Please design the link between a robot's shoulder and elbow reducers, 400 a year. Datum: the shoulder axis, on the reducers' common output plane; "out" is away from them, x is to the rear. The elbow axis is 775 mm up.

- Outputs: 140 mm across, twelve M10 on 115; 116 across, twelve M8 on 92. Each has a 6 mm dowel on its circle, straight up. The bolt heads bear on 4 mm steel rings, 133 and 107 across.
- On each axis, an M16 x 1.5 plug: grease goes in there, and the motor's draw bolt comes out.
- Inward, other parts begin at 7 mm.
- Round caps, 162 and 134 across, 54 out: three M4 on 148 and 121.
- Cable guard, 98 out: M5 at x ±80, 262 and 464 up. A 32 mm conduit runs beneath.
- Shoulder stop: foot 94 x 73, centred 146.5 up, bearing 7 out; M8 at (34,124), (34,169), (-37,120), (-22,160).
- Elbow stop: foot 80 x 56, centred 111 below the elbow, swung 6° forward, bearing 3 out; M8 at ±30, ±18.
- Zero pin: 8 mm at (-91, 829).

It carries 2,500 N m in service and 8,300 at a hard stop.

The arm is bent and twisted, and the shoulder motor has to lift it, so it is a hollow aluminium box. Sand-cast A356, T6, gives the hollow shape in one piece at this volume.

The box is 56 mm deep and 188 mm wide at the waist, with walls of about 10 mm. At the hard stop the stress is about 8.3×10⁶ × 94 / 16×10⁶ = 49 MPa. Three 52 mm wide slots in the inner wall hold the core and let the sand out. A round groove, 25 mm deep, runs along the outer face.

Each reducer is centred by a 5 mm deep pilot. The dowel enters a slot that points at the axis, so it clocks the arm without fighting the pilot. The output bolts pass through 22 mm webs at the bottom of round recesses.

Both stop feet sit in machined pockets, whose walls help the screws take the blow. Two side ribs and four bosses carry the guard clear of the conduit.

CAD program (CadQuery, mm):

```python
"""Upper arm. The origin is on the shoulder axis, 112 inward of the reducers' output plane (y = -112). Out is -y, up is z, and x is to the rear."""

import math
import cadquery as cq

UPPER_ARM = 775
DRAFT = 1  # degrees on the cast walls outside and in the slots; the rest of the core is drawn straight
STOCK = 3  # on cast faces that are machined
LEAD_IN = 0.5  # chamfer at the mouth of a seat
PILOT_PLAY = 0.04
PITCH = {4: 0.7, 5: 0.8, 8: 1.25}  # ISO 261 coarse
CLEAR = {6: 6.6, 8: 9, 10: 11}


def near(y, x=0, z=0):
    """The plane at that y which looks to -y, with x and z as its own axes."""
    return cq.Plane((x, y, z), (1, 0, 0), (0, -1, 0))


def polar(radius, degrees):
    return radius * math.cos(math.radians(degrees)), radius * math.sin(math.radians(degrees))


def oblong(u0, u1, v0, v1, radius=0):
    return [(u0, v0, radius), (u1, v0, radius), (u1, v1, radius), (u0, v1, radius)]


def round_end(centre, radius, start, end):
    """Corners whose radii join into one arc about centre, from one angle to the other."""
    half = (end - start) / 4
    return [(*(c + p for c, p in zip(centre, polar(radius / math.cos(math.radians(half)), start + k * half))), radius) for k in (1, 3)]


def path(corners, inset=0):
    """Lines (a, b) and arcs (a, middle, b) counter-clockwise through corners (u, v) or (u, v, radius), moved inward by inset."""
    if sum(a[0] * b[1] - a[1] * b[0] for a, b in zip(corners, corners[1:] + corners[:1])) < 0:
        corners = corners[::-1]
    bends = []
    for before, here, after in zip(corners[-1:] + corners[:-1], corners, corners[1:] + corners[:1]):
        before, corner, after = (cq.Vector(c[0], c[1], 0) for c in (before, here, after))
        come, go = (corner - before).normalized(), (after - corner).normalized()
        half = math.atan2(come.cross(go).z, come.dot(go)) / 2
        inward, sense = cq.Vector(0, 0, 1).cross(come + go).normalized(), math.copysign(1, half)
        corner = corner + inward * (inset / math.cos(half))
        radius = max(here[2] - sense * inset, 0.2) if len(here) > 2 and here[2] else 0
        reach = radius * abs(math.tan(half))
        bends.append((corner - come * reach, corner + inward * (sense * radius * (1 / math.cos(half) - 1)), corner + go * reach))
    pieces = [piece for bend, following in zip(bends, bends[1:] + bends[:1]) for piece in (bend, (bend[2], following[0]))]
    return [piece for piece in pieces if (piece[0] - piece[-1]).Length > 1e-6]


def outline(workplane, corners, inset=0):
    """The wire along that path; a plain number is a circle's diameter."""
    if isinstance(corners, (int, float)):
        return workplane.circle(corners / 2 - inset)
    pieces = path(corners, inset)
    sketch = workplane.moveTo(pieces[0][0].x, pieces[0][0].y)
    for piece in pieces:
        if len(piece) == 3:
            sketch = sketch.threePointArc((piece[1].x, piece[1].y), (piece[2].x, piece[2].y))
        else:
            sketch = sketch.lineTo(piece[1].x, piece[1].y)
    return sketch.close()


def prism(corners, plane, height, lean=0, inset=0):
    """An outline raised from plane, leaning in by lean."""
    base = outline(cq.Workplane(plane), corners, inset)
    if not lean:
        return base.extrude(height)
    far_inset = inset + height * math.tan(math.radians(lean))
    return outline(base.workplane(offset=height), corners, far_inset).loft(ruled=True)


def boss(corners, plane, height):
    return prism(corners, plane, height, DRAFT)


def tangent(point, centre, radius, side):
    """The angle about centre at which a line from point touches the circle."""
    return math.degrees(math.atan2(point[1] - centre[1], point[0] - centre[0]) + side * math.acos(radius / math.dist(point, centre)))


def swung(corners, degrees, shift=(0, 0)):
    """The corners turned about the origin, and then moved."""
    c, s = polar(1, degrees)
    return [(u * c - v * s + shift[0], u * s + v * c + shift[1], *more) for u, v, *more in corners]


def drilled(spots, plane, d, depth):
    """Holes along the plane's normal, or against it if depth is negative."""
    return cq.Workplane(plane).pushPoints(spots).circle(d / 2).extrude(depth)


def tapped(spots, plane, m, depth):
    """Threaded holes, with the drill that goes first two pitches deeper."""
    core = round(m - PITCH[m] + 0.001, 1)
    return drilled(spots, plane, m, depth).union(drilled(spots, plane, core, depth + math.copysign(2 * PITCH[m], depth)))


# The reducers' outputs, at the shoulder and at the elbow
OUTPUT_D = (140, 116)
OUTPUT_BOLTS = ((115, 12, 10), (92, 12, 8))  # circle, count, screw
DOWEL = (6, 16)
DOWEL_SLOT = (8, DOWEL[0] + PILOT_PLAY)  # length and width
DOWEL_DEPTH = DOWEL[1] / 2 + 0.5  # half the dowel's length, with 0.5 to spare
ZERO_PIN = 8

ELBOW_BUFFER_R = 89 + 44 / 2
OUTPUT_Y = -112
ARM_INNER, ARM_OUTER, ARM_EDGE, ARM_WALL = -107, -163, 12, 10
ARM_HALF, ARM_SHOULDER_R, ARM_WAIST_Z = 94, 111, 250
ARM_FLARE = tangent((ARM_HALF, ARM_WAIST_Z), (0, 0), ARM_SHOULDER_R, -1)
ARM_OUTLINE = [
    (ARM_HALF, ARM_WAIST_Z, 400),
    *round_end((0, UPPER_ARM), ARM_HALF, 0, 180),
    (-ARM_HALF, ARM_WAIST_Z, 400),
    *round_end((0, 0), ARM_SHOULDER_R, 180 - ARM_FLARE, 360 + ARM_FLARE),
]
RIB_TOP, RIB_T, GUARD_Z = -210, 10, (230, 496)
RIB_SIDE = [(-145, 52), (-165, 62), (-165, 115, 120), (-188, 232, 20), (RIB_TOP - STOCK, 240), (RIB_TOP - STOCK, 487), (-145, 618)]  # y, z
GROOVE_R, GROOVE_DEPTH, GROOVE_Z, GROOVE_RUN_OUT = 38, 25, (126, 674), 14
CAP_D, CAP_BOSS, CAP_SCREWS_D = (162, 134), 3, (148, 121)  # at the shoulder, at the elbow
HUB_RECESS_D, HUB_WEB, HUB_WALL = (136, 110), 22, 14
ARM_CORNER, ARM_CORNER_Y = [(-100, -106, 4), (-30, -106), (-30, -40), (-100, -40)], -137
ARM_HEAD_BOSS, ARM_HEAD_BOSS_D, ARM_HEAD_BOSS_Y = (-91, UPPER_ARM + 54), 28, -140
ARM_HEAD_BLOCK = [(-ARM_HALF - 3, UPPER_ARM - 60, 3), (-70, UPPER_ARM - 60), (-70, ARM_HEAD_BOSS[1]), (-ARM_HALF - 3, ARM_HEAD_BOSS[1])]
ARM_WINDOWS, ARM_WINDOW_W = ((193, 246), (325, 435), (505, 605)), 52  # the core's prints
GUARD_SCREWS = [(x, z) for x in (-80, 80) for z in (262, 464)]
STOP_SINKS = (12, 8)
STOP_CORNER = 5.5
SHOULDER_STOP_FOOT, SHOULDER_STOP_SCREWS = oblong(-47, 47, 110, 183, STOP_CORNER), [(34, 124), (34, 169), (-37, 120), (-22, 160)]
ELBOW_STOP_WAY = 264
ELBOW_STOP_HALF = 28
ELBOW_STOP_FOOT = oblong(ELBOW_BUFFER_R - 40, ELBOW_BUFFER_R + 40, -ELBOW_STOP_HALF, ELBOW_STOP_HALF, STOP_CORNER)
ELBOW_STOP_SCREWS = [(ELBOW_BUFFER_R + u, v) for u in (-30, 30) for v in (-18, 18)]
ARM_STOPS = (SHOULDER_STOP_FOOT, swung(ELBOW_STOP_FOOT, ELBOW_STOP_WAY, (0, UPPER_ARM)))
ARM_STOP_SCREWS = (SHOULDER_STOP_SCREWS, swung(ELBOW_STOP_SCREWS, ELBOW_STOP_WAY, (0, UPPER_ARM)))
HUBS = (0, UPPER_ARM)  # z


def arm_body():
    inner, thick = near(ARM_INNER), ARM_INNER - ARM_OUTER
    ribs = (
        boss(ARM_OUTLINE, inner, ARM_INNER - RIB_TOP + STOCK)
        .cut(prism(ARM_OUTLINE, inner, 120, -DRAFT, inset=RIB_T + 3))
        .intersect(prism(RIB_SIDE, cq.Plane.named("YZ", (-150, 0, 0)), 300))
    )

    (low, high), top, floor = GROOVE_Z, ARM_OUTER - 1, ARM_OUTER + GROOVE_DEPTH + 1
    groove = (
        cq.Workplane("XY", origin=(0, ARM_OUTER + GROOVE_DEPTH - GROOVE_R, 0))
        .circle(GROOVE_R)
        .extrude(UPPER_ARM)
        .intersect(
            cq.Workplane("YZ", origin=(-50, 0, 0))
            .polyline([(top, low), (floor, low + GROOVE_RUN_OUT), (floor, high - GROOVE_RUN_OUT), (top, high)])
            .close()
            .extrude(100)
        )
    )

    body = boss(ARM_OUTLINE, inner, thick).faces("<Y").edges().fillet(ARM_EDGE).union(ribs).cut(groove)
    for x, z in GUARD_SCREWS:
        body = body.union(boss(19, near(ARM_OUTER + ARM_EDGE, x, z), ARM_OUTER + ARM_EDGE - RIB_TOP + STOCK))
    body = body.union(outline(cq.Workplane(inner), ARM_CORNER).extrude(ARM_INNER - ARM_CORNER_Y, taper=DRAFT))
    body = body.union(outline(cq.Workplane(inner), ARM_HEAD_BLOCK).extrude(ARM_INNER - ARM_HEAD_BOSS_Y - 3, taper=DRAFT))
    body = body.union(boss(ARM_HEAD_BOSS_D, near(ARM_INNER, *ARM_HEAD_BOSS), ARM_INNER - ARM_HEAD_BOSS_Y).faces("<Y").edges().fillet(2))
    for hub, cap, recess in zip(HUBS, CAP_D, HUB_RECESS_D):
        body = body.union(boss(cap, near(ARM_OUTER + 1, z=hub), 1 + CAP_BOSS + STOCK))
        body = body.cut(prism(recess, near(OUTPUT_Y - HUB_WEB - STOCK, z=hub), 40, -DRAFT))
    return body


def arm_room():
    """The core round the groove, the two hubs and the stops' seats, with its prints through the inner wall."""
    low, high = GROOVE_Z
    thick = ARM_INNER - ARM_OUTER
    room = prism(ARM_OUTLINE, near(ARM_INNER - ARM_WALL), thick - 2 * ARM_WALL, inset=ARM_WALL + 1).faces("<Y").edges().fillet(4)
    room = room.cut(
        cq.Workplane("XY", origin=(0, ARM_OUTER + GROOVE_DEPTH - GROOVE_R, low - ARM_WALL))
        .circle(GROOVE_R + ARM_WALL - 1)
        .extrude(high - low + 2 * ARM_WALL)
    )
    for hub, recess, stop in zip(HUBS, HUB_RECESS_D, ARM_STOPS):
        room = room.cut(prism(recess + 2 * HUB_WALL, near(ARM_INNER, z=hub), thick))
        room = room.cut(prism(stop, near(ARM_INNER), thick, inset=-ARM_WALL))
    inward = cq.Plane((0, ARM_INNER - ARM_WALL - 2, 0), (1, 0, 0), (0, 1, 0))  # its own y axis points down
    for start, end in ARM_WINDOWS:
        room = room.union(boss(oblong(-ARM_WINDOW_W / 2, ARM_WINDOW_W / 2, -end, -start, ARM_WINDOW_W / 2), inward, ARM_WALL + 32))
    return room


def make_upper_arm():
    arm = arm_body().cut(arm_room())

    for hub, pilot, (across, count, screw) in zip(HUBS, OUTPUT_D, OUTPUT_BOLTS):
        mouth, face = near(ARM_INNER, z=hub), near(OUTPUT_Y, z=hub)
        arm = arm.cut(prism(pilot, mouth, ARM_INNER - OUTPUT_Y)).cut(prism(pilot + 2 * LEAD_IN, mouth, LEAD_IN, 45))
        arm = arm.cut(cq.Workplane(face).polarArray(across / 2, 180 / count, 360, count).circle(CLEAR[screw] / 2).extrude(HUB_WEB + STOCK))
        # The pilot centres the link on the reducer and the dowel only clocks it, so its slot points at the axis.
        arm = arm.cut(cq.Workplane(face).center(0, across / 2).slot2D(*DOWEL_SLOT, 90).extrude(DOWEL_DEPTH))

    # for the fixture's screws, under the guard
    arm = arm.cut(drilled([(0, z) for z in (255, 290, 455, 490)], near(ARM_INNER), CLEAR[6], ARM_INNER - ARM_OUTER - GROOVE_DEPTH + 1))

    for stop, screws, sink in zip(ARM_STOPS, ARM_STOP_SCREWS, STOP_SINKS):
        arm = arm.cut(prism(stop, near(ARM_INNER), sink))
        arm = arm.cut(tapped(screws, near(ARM_INNER - sink), 8, 15))

    for hub, recess, cap, screws_d in zip(HUBS, HUB_RECESS_D, CAP_D, CAP_SCREWS_D):
        bolt_face, cap_face = near(OUTPUT_Y - HUB_WEB, z=hub), near(ARM_OUTER - CAP_BOSS, z=hub)
        arm = arm.cut(prism(recess - 2, bolt_face, STOCK + 1))
        arm = arm.cut(prism(cap + 4, cap_face, STOCK + 1))
        arm = arm.cut(tapped([polar(screws_d / 2, 90 + 120 * k) for k in range(3)], cap_face, 4, -8))
        # grease goes in here, and each motor's draw bolt comes out
        arm = arm.cut(drilled([(0, 0)], bolt_face, 16, -HUB_WEB))

    for x in (-83, 83):
        arm = arm.cut(prism(oblong(-14, 14, -150, 150, 10), near(RIB_TOP, x, sum(GUARD_Z) / 2), STOCK + 1))
    arm = arm.cut(tapped(GUARD_SCREWS, near(RIB_TOP), 5, -10))
    return arm.cut(drilled([ARM_HEAD_BOSS], near(ARM_INNER), ZERO_PIN, ARM_INNER - ARM_HEAD_BOSS_Y))


result = make_upper_arm()
```
